- Left side member of a spraying drone's frame. It joins the front and rear crossbeams and carries two rotor arms, half the tank and a skid.
- Datum: the member's middle; x forward, z up.
- Crossbeams 65 wide and 56 high butt on its inner face, flush with its ends at x = ±262. Arm cables must pass from beam to member there.
- Front arm hinge on the outer face: 8 mm ring dowels at (217.4, -3.6), (226.0, 18.8), (234.7, -14.5), (246.1, 15.3), and an 18 mm cable bush at (206.8, 13.3). Rear hinge: the same points with both signs changed.
- Tank pads with 16 mm collars button into the top at x = -170 and 4.
- Arm clips: M4 at x = ±78, z = ±21, outer face.
- Inner face: tank guide, M4 at (54.7, 16.3) and (50.1, -9.3); battery channel, M4 at (128.8, -15.1) and (134.0, 14.4).
- M5 bolts at x = ±255, in the middle of the width, run down through the member and the corner joint into the skid's sockets.
- Each rotor lifts with 285 N, the front one about 585 mm ahead of the pad at x = 4.
- Outdoors, fertiliser, daily hosing. 1,000 a year.

Everything bolts to flat faces, and the load is bending plus twist, so a closed box section does the work. I take 30 × 56 × 2 mm tube in 6061-T6. That is no stock size, so it needs an extrusion die of its own, a simple one that 1,000 a year will bear. The tube is sawn to 524 mm, drilled in a jig and powder coated. The 6 and 8.2 mm holes are plugged for coating, as 0.08 mm of powder a side would take 0.16 mm off their diameter.

Bending at the middle is 285 N × 585 mm = 167 N m. The 16 mm pad hole cuts the section modulus there to about 3,500 mm³, which gives 48 MPa, well under the 275 MPa yield.

At each end the inner wall is milled away over the last 63 mm, between the top and bottom walls. That opens the way for the cables and for a joining block that reaches into the beam. The window's corners have a 15 mm radius, because the twist has to flow round them. The dowel holes are 8.2 mm, so the dowels pass through without bearing on the thin wall. The M4 threads are rivet nuts in 6 mm holes.

The part in CadQuery (millimetres):

```python
"""Rail left. The origin lies on the drone's middle plane, 153 mm to the right of the member's middle."""

from math import cos, radians, sin
import cadquery as cq

RAIL_L, RAIL_W, RAIL_H, BOX_WALL, BOX_R = 524, 30, 56, 2, 1.5
FRAME_HALF = 168
RAIL_IN = FRAME_HALF - RAIL_W
RAIL_SLOPE = 10
RAIL_CENTRE = (3, 0, 500.5)                    # in the tank's level frame, where the member rises forward by RAIL_SLOPE degrees
NOTCH_X, NOTCH_R = 199, 15                     # window in the rail's inner wall
TIE_BOLTS = [(255, 153), (255, 123), (221, 123)]
RIVNUT_D = 6
HINGE_X, HINGE_Z, HINGE_TWIST = 218, 9, 21
HINGE_BOLTS = [(4, -12), (4, 12), (24, -16), (24, 16)]
CABLE_S = -12
CABLE_HOLE = 18
DOWEL_D = 8
CLIP_X = 78
CLIP_BOLTS = (-21, 21)
PAD_X = (-170, 4)
PAD_HOLE = 16
GUIDE_Z = 543
GUIDE_BOLTS = [(54, -17), (54, -43)]
CHANNEL_X = 132.5
CHANNEL_LOW = 458
CHANNEL_BOLTS = (50, 80)                       # above its foot
SIDES = (-1, 1)
RAIL_IN_LEVEL = cq.Location(RAIL_CENTRE, (0, 1, 0), -RAIL_SLOPE)


def on_flange(s, w):
    """x and z on the rail of a point of the front hinge flange."""
    a = radians(HINGE_TWIST)
    return HINGE_X + s * cos(a) + w * sin(a), HINGE_Z - s * sin(a) + w * cos(a)


def on_rail(x, z):
    """x and z on the rail of a point in the level frame."""
    p = (RAIL_IN_LEVEL.inverse * cq.Location((x, 0, z))).toTuple()[0]
    return p[0], p[2]


GUIDE_SCREWS = [(x, GUIDE_Z + z) for x, z in GUIDE_BOLTS]   # level x and z
GUIDE_SCREWS += [(CHANNEL_X, CHANNEL_LOW + z) for z in CHANNEL_BOLTS]


def wall_holes(y, points, d):
    """Pins through the side wall whose skin lies at y."""
    return (
        cq.Workplane("XZ", origin=(0, y, 0))
        .pushPoints(points)
        .circle(d / 2)
        .extrude(2 * BOX_WALL, both=True)
    )


def both_ends(points):
    return [(e * x, e * z) for e in SIDES for x, z in points]


def make_rail_left():
    middle = FRAME_HALF - RAIL_W / 2
    half = RAIL_H / 2 - BOX_WALL
    rail = (
        cq.Workplane("XY")
        .box(RAIL_L, RAIL_W, RAIL_H)
        .edges("|X")
        .fillet(BOX_R)
        .cut(cq.Workplane("XY").box(RAIL_L, RAIL_W - 2 * BOX_WALL, 2 * half))
        .translate((0, middle, 0))
    )

    notch = (
        cq.Workplane("XY")
        .box(RAIL_L - NOTCH_X, 4 * BOX_WALL, 2 * half)
        .edges("|Y")
        .fillet(NOTCH_R)
    )
    for end in SIDES:
        rail = rail.cut(notch.translate((end * (RAIL_L + NOTCH_X) / 2, RAIL_IN, 0)))

    # outer wall
    hinge = [on_flange(*p) for p in HINGE_BOLTS]
    rail = rail.cut(wall_holes(FRAME_HALF, both_ends(hinge), DOWEL_D + 0.2))
    rail = rail.cut(wall_holes(FRAME_HALF, both_ends([on_flange(CABLE_S, 0)]), CABLE_HOLE))
    rail = rail.cut(wall_holes(FRAME_HALF, both_ends([(CLIP_X, z) for z in CLIP_BOLTS]), RIVNUT_D))

    # inner wall
    rail = rail.cut(wall_holes(RAIL_IN, [on_rail(*p) for p in GUIDE_SCREWS], RIVNUT_D))

    # tie bolts through top and bottom, pad holes through the top only
    ties = (
        cq.Workplane("XY")
        .pushPoints([(e * TIE_BOLTS[0][0], middle) for e in SIDES])
        .circle(5.5 / 2)
        .extrude(RAIL_H, both=True)
    )
    pads = (
        cq.Workplane("XY", origin=(0, 0, RAIL_H / 2))
        .pushPoints([(x, middle) for x in PAD_X])
        .circle(PAD_HOLE / 2)
        .extrude(2 * BOX_WALL, both=True)
    )
    return rail.cut(ties).cut(pads)


result = make_rail_left()
```
